We need a cross member for a small ride-on cart, 35 a year. It spans between two parallel 20 mm square steel rails whose inner faces are 510 mm apart. A floor lies on the rails' top faces and a flat lid is pressed against the left one's underside, so the member must be flush with both.

The worst load is a 100 kg person stepping on its middle with full weight, 1,000 N.

Cables run along the cart beneath it. They hang in push-in ties at 98, 156 and 180 mm to the right of the member's middle. Each tie needs a 4 mm hole, entered from below, and grips a wall up to 1.6 mm thick. The cart is used outdoors on damp ground at times.

The member has to be 20 mm high, 510 mm long and stiff enough to step on. Square S355 tube, 20 × 20 × 1.5 mm, does that with one saw cut at each end and welds squarely to the rails.

With 1,000 N at the middle and no help from the end welds, the bending stress is 1,000 × 510 / 4 / 595 = 214 MPa, against a yield of 355 MPa. The 1.5 mm wall also suits the cable ties.

Three 4 mm holes are drilled through the lower wall only, at 98, 156 and 180 mm from the middle. They do a second job: both ends are welded shut, and the holes let hot gas out during welding and coating. They sit away from the middle, where bending is greatest. Powder coating protects the outside.

The part in CadQuery (millimetres):

```python
"""Cross member between the two rails. z runs to the right from its middle, and y points down."""

import cadquery as cq

FRAME_W = 550
TUBE, TUBE_WALL, BORE_R = 20, 1.5, 1
INNER_W = FRAME_W - 2 * TUBE
VENT_D, CLIP_XS = 4, (98, 156, 180)  # these holes vent a tube that is welded shut, and take the cable clips
size = TUBE
wall = TUBE_WALL

bore = (
    cq.Workplane("XY")
    .box(size - 2 * wall, size - 2 * wall, INNER_W)
    .edges("|Z")
    .fillet(BORE_R)
)
holes = (
    cq.Workplane("XZ")
    .pushPoints([(0, z) for z in CLIP_XS])
    .circle(VENT_D / 2)
    .extrude(-size)
)
tube = (
    cq.Workplane("XY")
    .box(size, size, INNER_W)
    .edges("|Z")
    .fillet(wall + BORE_R)
    .cut(bore)
    .cut(holes)
)

result = tube
```
